- Holds a lamp ahead of an ROV's nose and carries its two leads dry.
- Datum: the nose housing's shoulder, on which thrust plate and ring seat; distances forward.
- Nose hole: 4.1 mm, 4.5 mm of depth free behind the datum, with a 4 × 1 mm O-ring at its mouth.
- Thrust plate: 4.1 mm bore, from 0 to 3 mm, pressed on from behind. It must stop the lamp moving aft or turning.
- Ring: 5.05 mm hole from 3 mm; its sloped front ends between 8.3 and 12.7 mm.
- Lamp head: 4.05 mm hole from 50 to 55 mm. The joint must be watertight.
- Leads: two of 0.7 mm, 0.9 mm apart. A contact with a 1.8 mm shank sits in the rear end.
- Load: 50 N across the lamp's front edge, at 62 mm.
- Fresh and sea water, 3 bar (30 m deep).
- Quantity: 60 a year.

The knock bends the stalk where it leaves the ring: 50 N × 53.7 mm is 2.7 N m. A 5 mm tube with a 2 mm bore has 12 mm³ of section, so it sees 225 MPa. At 4 mm it would see about 455 MPa. Annealed 316 is only sure to about 205 MPa, so I start from cold-drawn tube and turn both ends. The front joint is welded all round, which softens the steel there, but the moment is small that close to the lamp.

The 2 mm bore passes the two leads, 1.6 mm across together, and takes the contact's shank.

Both ends step down to 4 mm. The front shoulder sets the lamp's distance. The rear one bears on the thrust plate, so a bump from ahead does not reach the contact. The plate's seat is knurled to 4.15 mm, 0.05 mm over its bore, and grips against turning. The plain tip behind it carries the O-ring.

CAD program (CadQuery, mm):

```python
"""Lamp stalk. Z runs aft, and the brief's datum is at Z = -11."""

import cadquery as cq

EDGE = 0.3
LEAD_IN = 0.5
NOSE_SHOULDER = -11
STALK_D = 5
STALK_BORE = 2
THRUST_PLATE = (15, 6.6, 3)  # length, width and thickness; its pocket in the ring clocks the lamp
THRUST_PLATE_BORE = 4.1
STALK_SEAT_D = THRUST_PLATE_BORE + 0.05  # knurled
STALK_TIP_D = 4  # at both ends
STALK_TIP = -8
STALK_TIP_EDGE = 0.4
STALK_SPIGOT = 4.5
LAMP_BACK = -62
LAMP_BOSS = (5.8, 1)  # the lip that is TIG welded to the stalk all round

LAMP_NECK = LAMP_BACK + LAMP_BOSS[1]

start, shoulder = LAMP_NECK - STALK_SPIGOT, NOSE_SHOULDER - THRUST_PLATE[2]

result = (
    cq.Workplane("XZ")
    .polyline([
        (STALK_BORE / 2, start),
        (STALK_TIP_D / 2 - EDGE, start),
        (STALK_TIP_D / 2, start + EDGE),
        (STALK_TIP_D / 2, LAMP_NECK),
        (STALK_D / 2, LAMP_NECK),
        (STALK_D / 2, shoulder),
        (STALK_SEAT_D / 2, shoulder),
        (STALK_SEAT_D / 2, NOSE_SHOULDER - LEAD_IN),
        (STALK_TIP_D / 2, NOSE_SHOULDER),
        (STALK_TIP_D / 2, STALK_TIP - STALK_TIP_EDGE),
        (STALK_TIP_D / 2 - STALK_TIP_EDGE, STALK_TIP),
        (STALK_BORE / 2, STALK_TIP),
    ])
    .close()
    .revolve(360, (0, 0, 0), (0, 1, 0))
)
```
